We need a crank that turns a contact shaft through 42° when a rod pulls it. There are 750 to make a year.

The shaft is 32 mm square bar, drawn to h11, with 3 mm corners. From its axis, the rod's pin is 42 mm out, at 17° from the normal to a flat. The pin is 10 mm, and the rod end's ball on it is 20 mm wide, held from both sides. Where two cranks sit side by side, their middles are 27 mm apart and one pin runs through both.

A fixed strap round the shaft also runs inside some cranks, 4 to 10 mm to one side of the middle. Its eye has a 27.5 mm outside radius, and its tail leaves opposite the pin.

The rod normally pulls 1.5 kN. If a contact jams while someone works the hand lever, expect 6.1 kN. No rattle on the shaft, please.

The ball wants support on both sides, so the crank is a fork. One 3 mm laser blank is folded over a round punch into a U. It is 27 mm wide outside, so neighbours just touch, and 21 inside, so the ball has 0.5 mm a side.

S235 is enough: 6.1 kN on two cheeks and a 10 mm pin is 6100 / 60 = 102 MPa. The square is pierced and the pin hole reamed through both cheeks after folding, so they line up.

The square hole is 0.1 mm over size, which alone would rattle. I turn the fold 45° so that it stands over a corner of the shaft. A 6.6 mm hole there lets an M6 set screw, in a nut welded inside the fold, push the shaft into the opposite corner, closing the play in both directions.

The arch springs 29 mm from the axis, outside the strap's 27.5 mm eye. Zinc plating follows welding.

The part in CadQuery (millimetres):

```python
"""Shaft crank."""

import math
import cadquery as cq

SHAFT_A = 32
SQUARE_BORE = SHAFT_A + 0.1  # the bar is drawn to h11, and only blackened
SHAFT_R = 3
CRANK_R, CRANK_LEAD, NORMAL_BALL_X, EMERGENCY_BALL_X = 42, 17, -173, -146
CRANK_T, CRANK_HUB, CLEVIS_D = 3, 27, 10
CRANK_ARCH, ARCH_W, ARCH_TURN = 29, 22, 45


def polar(radius, angle, about=(0, 0)):
    return about[0] + radius * math.cos(math.radians(angle)), about[1] + radius * math.sin(math.radians(angle))


EYE_ANGLE = 180 + CRANK_LEAD - ARCH_TURN
CRANK_EYE, CRANK_W = polar(CRANK_R, EYE_ANGLE), EMERGENCY_BALL_X - NORMAL_BALL_X


def crank_arch(r, low, width):
    return (
        cq.Workplane("XZ")
        .moveTo(-r, low)
        .lineTo(r, low)
        .lineTo(r, CRANK_ARCH)
        .threePointArc((0, CRANK_ARCH + r), (-r, CRANK_ARCH))
        .close()
        .extrude(width / 2, both=True)
    )


def crank_lever(r, eye_r, width):
    """The tapering lever from the hub to the rounded eye, its flanks tangent to both radii."""
    lean = math.degrees(math.acos((r - eye_r) / CRANK_R))
    return (
        cq.Workplane("YZ")
        .moveTo(*polar(r, EYE_ANGLE - lean))
        .lineTo(*polar(eye_r, EYE_ANGLE - lean, CRANK_EYE))
        .threePointArc(polar(eye_r, EYE_ANGLE, CRANK_EYE), polar(eye_r, EYE_ANGLE + lean, CRANK_EYE))
        .lineTo(*polar(r, EYE_ANGLE + lean))
        .close()
        .extrude(width / 2, both=True)
    )


outer, inner = CRANK_W / 2, CRANK_W / 2 - CRANK_T

cheeks = (
    cq.Workplane("YZ")
    .circle(CRANK_HUB)
    .extrude(outer, both=True)
    .union(crank_lever(20, 10.5, CRANK_W))
    .cut(cq.Workplane("XY").box(2 * inner, 4 * CRANK_R, 4 * CRANK_R))
)
arch = crank_arch(outer, 0, ARCH_W).cut(crank_arch(inner, 0, 2 * ARCH_W))
square_bore = (
    cq.Workplane("YZ")
    .rect(SQUARE_BORE, SQUARE_BORE)
    .extrude(CRANK_W, both=True)
    .edges("|X")
    .fillet(SHAFT_R)
    .rotate((0, 0, 0), (1, 0, 0), -ARCH_TURN)
)
clevis_hole = cq.Workplane("YZ").center(*CRANK_EYE).circle(CLEVIS_D / 2).extrude(CRANK_W, both=True)
top_hole = cq.Workplane("XY", origin=(0, 0, CRANK_ARCH)).circle(6.6 / 2).extrude(CRANK_W)

result = (
    cheeks
    .union(arch)
    .cut(square_bore)
    .cut(clevis_hole)
    .cut(top_hole)
)
```
